Middle part of a three-part gearbox with two mirrored gear trains, for a small tracked rover. Datum in mm: x rearward from the first shaft, y up, z outward from the middle, both ways.

- Fixed steel shafts, 3 diameter, cross at x = 0 and 13.5.
- Output shafts at x = 27 each run in a brass eyelet, 3.8 diameter and 3.7 long, whose rim seats at z = 4.3. Load up to 15 N.
- Crown gears on the first shaft have their backs at z = 3.05. A motor pinion ahead pushes each inward with about 1 N, off centre at radius 10. They must not tip out of mesh.
- Compound gears on the second shaft begin at z = 6.6.
- Motor axes at z = ±7.6, free ends raised 2.2°. Front faces 13.5 ahead of the first shaft, centring bosses 6.1 diameter. Bodies 20.1 diameter, with flats 15.1 apart that face the middle.
- Side cases meet it at z = ±7.6 round the motors, and at z = ±11 at (37, ±9). Each is held by three 2.2 mm thread-forming screws, at (-10.2, 9), (-10.8, -8.2) and (37, -9), and has a locating pin, 2 diameter and 2.5 long, at (37, 9).
- Height limit y = ±11.5; gears reach ±10.85. The rover's deck lies on top, at y = 11.5, and slopes 5.2° down to the front. So ahead of x = -3 the underside must rise 5.2° forward, to stay 4 mm above the floor.
- Tools open along z only. 2,000 a year.

Everything is symmetrical about the middle, so I mould one ABS wall, 2 mm thick, with the same features on both faces. The mould parts in the middle of the wall and opens along z.

Bosses hold the two shafts and set where the gears sit. The eyelets press into a wider boss at x = 27. Behind each crown gear a rib runs 6.5 mm forward from the shaft and ends 0.03 mm short of the gear's back. The pinion pushes only 3.5 mm beyond the rib's end, against 7.4 mm beyond the boss's edge. The play in its bore still lets the gear tilt, but its teeth then back away less than half as far as on the boss alone. With 0.17 mm of play over a bore 12.8 mm long, that is 3.5 × 0.17 / 12.8 = 0.05 mm. The mesh is 0.9 mm deep, so they stay in it.

The motors' bulkhead follows the 2.2° tilt. It has half a hole for each boss, and the side case brings the other half, so no side core is needed.

The floor strip reaches only to z = 2.5. Beyond it the floor is open, as the gears leave just 0.65 mm to the height limit. Two horns at the rear carry posts to z = 11. Cored 1.8 mm holes take thread-forming screws.

The part in build123d (millimetres):

```python
"""Centre case."""

from math import asin, atan2, cos, degrees, hypot, radians, sin, tan
from build123d import *

UP = (Align.CENTER, Align.CENTER, Align.MIN)
SIDES = (1, -1)  # left, right
DRAFT = 0.6
ROUND_DRAFT = 1
END_PLAY, SEAT_PLAY, PUSH_FIT = 0.15, 0.1, 0.04
IDLER_Y, IDLER_Z = -14.5, -11.7
SPROCKET_Y = 71
SHEET = 3
SPROCKET_R, IDLER_R = 16, 11  # to the track's inner face
MODULE = 0.5
PINION_TEETH = 12
WHEEL_TEETH = 42
MOTOR_TIP_R = 2.65
TIP_CLEARANCE = 0.1
CROWN_DISC = 1.8
CROWN_THRUST = 0.03
COMPOUND_X = 6.6
EYELET_D = 3.8
MOTOR_BOSS_D = 6.1
MOTOR_X = 7.6
MOTOR_RISE = 2.2  # degrees about the crown shaft: the motors' free ends lie just under the deck, 4 mm above the floor
CASE_HALF, CASE_WALL = 11.5, 1.4
CENTRE_WALL, CEILING = 2, 9.7
GEAR_ROOM_Z, MOTOR_ROOM_Z = 20.5, 16.7  # outer faces
POCKET_FRONT, MOTOR_FACE, ROOF_REAR, CASE_REAR = -23, -13.5, -5.5, 30.8
RAMP_FROM = -3  # ahead of here the underside runs level with the floor
SHOULDER_ANGLE = 25
POCKET_OPEN = 3.8  # each side of a motor's crest
CASE_SCREW_X = -10.5
CASE_SCREW_Y = 8.6
CASE_SCREW_PILOT = 1.8
POST_X, POST_D, POST_SEAM = 37, 4.6, 11
HORN_R, HORN_ROOT, HORN_ANGLE = 2.5, 4.5, 20
POST_PIN_D = 2
SHAFT_BOSS_D, SHAFT_SEAT = 5.3, 3.05
THRUST_RIB = (6.5, 1.2)
EYELET_BOSS_D = 6.8
CENTRE_EYELET_Z = 4.3
CENTRE_FLANGE = 2.5
SPUR_CENTRES = MODULE * (PINION_TEETH + WHEEL_TEETH) / 2
SHAFTS = (0, SPUR_CENTRES, 2 * SPUR_CENTRES)  # crown, compound and output gear
SPROCKET_Z = -SHEET - CASE_HALF
CROWN_X = MOTOR_X - MOTOR_TIP_R - TIP_CLEARANCE - CROWN_DISC
EYELET_SEAT = EYELET_D - PUSH_FIT
RAISED = Rot(0, 0, -MOTOR_RISE)  # the motors' frame in the case's
POST_Y = CASE_HALF - HORN_R
CASE_SCREWS = (  # x, y, the z of the head and of the seam
    *((at.X, at.Y, MOTOR_ROOM_Z, MOTOR_X) for at in ((RAISED * Pos(CASE_SCREW_X, up * CASE_SCREW_Y)).position for up in SIDES)),
    (POST_X, -POST_Y, GEAR_ROOM_Z, POST_SEAM))
WHEELBASE = hypot(SPROCKET_Y - IDLER_Y, SPROCKET_Z - IDLER_Z)
TAPER = asin((SPROCKET_R - IDLER_R) / WHEELBASE)
SLOPE = degrees(TAPER + atan2(IDLER_Z - SPROCKET_Z, SPROCKET_Y - IDLER_Y))  # of the deck, down toward the front


def mirrored(points):
    """Completes the half of an outline at +x."""
    return [*points, *((-x, y) for x, y in reversed(points))]


def peg(d, z_from, z_to, mode=Mode.ADD):
    """A drafted round boss or cored hole at the current locations; it narrows toward z_to."""
    length = abs(z_to - z_from)
    radii = (d / 2, d / 2 - length * tan(radians(ROUND_DRAFT)))
    with Locations((0, 0, min(z_from, z_to))):
        Cone(*(radii if z_to > z_from else radii[::-1]), length, align=UP, mode=mode)


def wall_outline(front):
    """A wall seen from the side: its front is square to the motors, and two horns at the rear carry the posts past the output gear."""
    ahead = front - CASE_WALL
    with BuildSketch(mode=Mode.PRIVATE) as outline:
        with BuildLine():
            throat_x, throat_y = POST_X + HORN_R * sin(radians(HORN_ANGLE)), POST_Y - HORN_R * cos(radians(HORN_ANGLE))
            ramp = (RAMP_FROM - ahead) * tan(radians(SLOPE))
            Polyline((POST_X, CASE_HALF), (ahead, CASE_HALF), (ahead, ramp - CASE_HALF), (RAMP_FROM, -CASE_HALF), (POST_X, -CASE_HALF))
            ThreePointArc((POST_X, -CASE_HALF), (POST_X + HORN_R, -POST_Y), (throat_x, -throat_y))
            Polyline((throat_x, -throat_y), (CASE_REAR, -HORN_ROOT), (CASE_REAR, HORN_ROOT), (throat_x, throat_y))
            ThreePointArc((throat_x, throat_y), (POST_X + HORN_R, POST_Y), (POST_X, CASE_HALF))
        make_face()
        ahead_of(front, Mode.SUBTRACT)
    return outline.sketch


def ahead_of(x, mode):
    """All of a sketch that lies ahead of a place on the motors' axis."""
    with Locations(RAISED * Pos(x, 0)):
        Rectangle(4 * CASE_HALF, 4 * CASE_HALF, align=(Align.MAX, Align.CENTER), mode=mode)


def floor_flange():
    """The frame of the windows in the floor."""
    with BuildSketch(mode=Mode.PRIVATE) as outline:
        with Locations((POST_X, CASE_WALL - CASE_HALF)):
            Rectangle(POST_X - ROOF_REAR + 1, CASE_HALF, align=(Align.MAX, Align.MAX))
        add(wall_outline(MOTOR_FACE), mode=Mode.INTERSECT)
    return outline.sketch


def motor_room_outline():
    """The motors' bulkhead, with the two screw bosses, and roof and floor over the pinions."""
    bulkhead, outside = MOTOR_FACE + CASE_WALL, 2 * CASE_HALF
    boss_rear, boss_in = CASE_SCREW_X + POST_D / 2, CASE_SCREW_Y - POST_D / 2
    half = [(POCKET_FRONT, outside), (ROOF_REAR, outside), (ROOF_REAR, CEILING)]
    half += [(boss_rear, CEILING), (boss_rear, boss_in + 1), (boss_rear - 1, boss_in), (bulkhead, boss_in)]
    with BuildSketch(mode=Mode.PRIVATE) as outline:
        with Locations(RAISED):
            Polygon(*((x, -y) for x, y in half), *reversed(half), align=None)
        add(wall_outline(MOTOR_FACE), mode=Mode.INTERSECT)
    return outline.sketch


def shoulder(off_axis, inset):
    """How high a slanted wall of a motor's pocket lies, this far beside the motor's axis and inset from its outer skin."""
    return (CASE_HALF - inset - off_axis * sin(radians(SHOULDER_ANGLE))) / cos(radians(SHOULDER_ANGLE))


def motor_boss_seat():
    """Cuts the half hole in the bulkhead that centres a motor's boss."""
    with Locations(RAISED * Pos(MOTOR_FACE, 0, MOTOR_X)):
        Cylinder((MOTOR_BOSS_D + SEAT_PLAY) / 2, 4 * CASE_WALL, rotation=(0, 90, 0), mode=Mode.SUBTRACT)


def cored_seat(mouth, floor):
    """Cuts a drafted seat for a gear shaft, which it holds at its narrow end."""
    peg(SHAFT_SEAT + 2 * abs(mouth - floor) * tan(radians(ROUND_DRAFT)), mouth, floor, Mode.SUBTRACT)


with BuildPart() as case:
    # Two wedges reach forward between the motors, and face the side cases' shoulders.
    with BuildSketch():
        add(wall_outline(POCKET_FRONT))
        ahead_of(MOTOR_FACE + CASE_WALL / 2, Mode.INTERSECT)
    extrude(amount=MOTOR_X - POCKET_OPEN, taper=DRAFT)
    with BuildSketch(Plane(RAISED * Plane.YZ.location)):
        Polygon(*mirrored([(shoulder(MOTOR_X, CASE_WALL), 0), (shoulder(0, CASE_WALL), MOTOR_X)]), align=None)
    extrude(amount=2 * POCKET_FRONT, mode=Mode.SUBTRACT)
    for outline, height in ((wall_outline(MOTOR_FACE), CENTRE_WALL / 2), (motor_room_outline(), MOTOR_X), (floor_flange(), CENTRE_FLANGE)):
        with BuildSketch():
            add(outline)
        extrude(amount=height, taper=DRAFT)
    with Locations((POST_X, POST_Y), (POST_X, -POST_Y)):
        peg(POST_D, 0, POST_SEAM)
    with Locations(RAISED):  # this rib backs the crown gear toward its mesh, so that its teeth tip less far from the pinion
        Box(*THRUST_RIB, CROWN_X - CROWN_THRUST, align=(Align.MAX, Align.CENTER, Align.MIN))
    for x, top in zip(SHAFTS, (CROWN_X - CROWN_THRUST, COMPOUND_X - END_PLAY)):
        with Locations((x, 0)):
            peg(SHAFT_BOSS_D, 0, top)
            cored_seat(top, 0)
    with Locations((SHAFTS[2], 0)):
        peg(EYELET_BOSS_D, 0, CENTRE_EYELET_Z)
        Cylinder(EYELET_SEAT / 2, CENTRE_EYELET_Z, align=UP, mode=Mode.SUBTRACT)
    motor_boss_seat()
    for x, y, _, seam in CASE_SCREWS:  # the screws form their own thread
        with Locations((x, y)):
            peg(CASE_SCREW_PILOT, seam, 0, Mode.SUBTRACT)
    with Locations((POST_X, POST_Y)):
        peg(POST_PIN_D + END_PLAY, POST_SEAM, 0, Mode.SUBTRACT)
    mirror(about=Plane.XY)

result = case.part
```
